Closes the top of a robot's welded column and carries its chain head. Datum: column axis; x to the right, y to the back.

- Column outside: x ±205, y ±210 mm. A folded apron runs on to y = -294, with 8 mm outer corner radii.
- Head plate, screwed on top: M10 at (±45, -115) and (±45, 134). It brings 2.9 kN down.
- Two chains, 19 mm wide, at x = ±18 run down at y = -245 and y = 28. Their 103 mm sprockets turn just above, about y = -197 and y = -20.
- A counterweight, 352 × 180 mm over all, is lowered in at y = 28.
- Two M25 × 1.5 shock absorbers at (±128, -260) push up with about 5.8 kN each.
- Hood: M5 at (±176, 174) and (±197.5, -278).
- A crane lifts the column here: 339 kg.
- 120 a year.

One flat plate can close the column, tie its walls together and hold every thread. I laser-cut it from 10 mm S235 and weld it to the walls and apron. The outline follows them, 410 × 504 mm, with 8 mm radii at the front.

The opening for the counterweight is 360 × 186 mm, which leaves 4 mm at each end and 3 mm at each side. That leaves strips of 25 mm beside it, lying over the column's side walls. Two slots of 64 × 124 mm pass the chains and leave room under the sprockets; the rear one runs into the large opening.

The shock absorbers screw straight into the plate, 34 mm behind the apron's front, so their push goes into folded sheet close by. Four M12 threads for eye bolts at (±165, -110) and (±165, 142) share the column's 3.3 kN. They lie outside the head plate, so a crane can still reach them once it is on.

The model, in FreeCAD:

```python
"""Top plate."""

import math
import FreeCAD as App
import Part
from FreeCAD import Vector

COLUMN_W = 410
COLUMN_D = 420
WALL = 4
APRON_OUT, APRON_BEND = 84, 4
TOP_T = 10
EYE_HOLES = [(x, y) for x in (-165, 165) for y in (-110, 142)]  # M12, for the eye bolts by which the column is lifted
BUFFER_D = 25
BUFFER_X = 128
BUFFER_Y = -260
BUFFERS = [(-BUFFER_X, BUFFER_Y), (BUFFER_X, BUFFER_Y)]
CHAIN_Y = -245
CHAIN_PITCH = 15.875
SPROCKET_TEETH = 19
SPROCKET_R = CHAIN_PITCH / 2 / math.sin(math.pi / SPROCKET_TEETH)
WEIGHT_Y = 28
SHAFT_YS = [CHAIN_Y + SPROCKET_R, WEIGHT_Y - SPROCKET_R]
HEAD_PLATE_HOLES = [(x, y) for x in (-45, 45) for y in (-115, 134)]
CHAIN_SLOT = (64, 124)
WEIGHT_HATCH = (360, 186)
HOOD_REAR_HOLES, HOOD_FRONT_HOLES = [(-176, 174), (176, 174)], [(-197.5, -278), (197.5, -278)]


def upright_edges(shape):
    return [e for e in shape.Edges if e.BoundBox.ZLength > TOP_T / 2]


def rounded_box(w, d, r, y):
    """Box as thick as the plate, centred on (0, y), with rounded upright edges."""
    box = Part.makeBox(w, d, TOP_T, Vector(-w / 2, y - d / 2, 0))
    return box.makeFillet(r, upright_edges(box))


def holes(spots, d):
    """Through holes along z."""
    return [Part.makeCylinder(d / 2, TOP_T + 2, Vector(x, y, -1)) for x, y in spots]


def chain_slots():
    return [rounded_box(*CHAIN_SLOT, 8, y) for y in SHAFT_YS]


plate = Part.makeBox(COLUMN_W, COLUMN_D + APRON_OUT, TOP_T,
                     Vector(-COLUMN_W / 2, -COLUMN_D / 2 - APRON_OUT, 0))
front_edges = [e for e in upright_edges(plate) if e.CenterOfMass.y < -COLUMN_D / 2]
plate = plate.makeFillet(APRON_BEND + WALL, front_edges)

cutters = [rounded_box(*WEIGHT_HATCH, 4, WEIGHT_Y)]
cutters += chain_slots()
cutters += holes(HEAD_PLATE_HOLES, 10)
cutters += holes(HOOD_REAR_HOLES + HOOD_FRONT_HOLES, 5)
cutters += holes(EYE_HOLES, 12)
cutters += holes(BUFFERS, BUFFER_D)  # M25 x 1.5
for cutter in cutters:
    plate = plate.cut(cutter)

result = plate.removeSplitter()
Part.show(result)
```
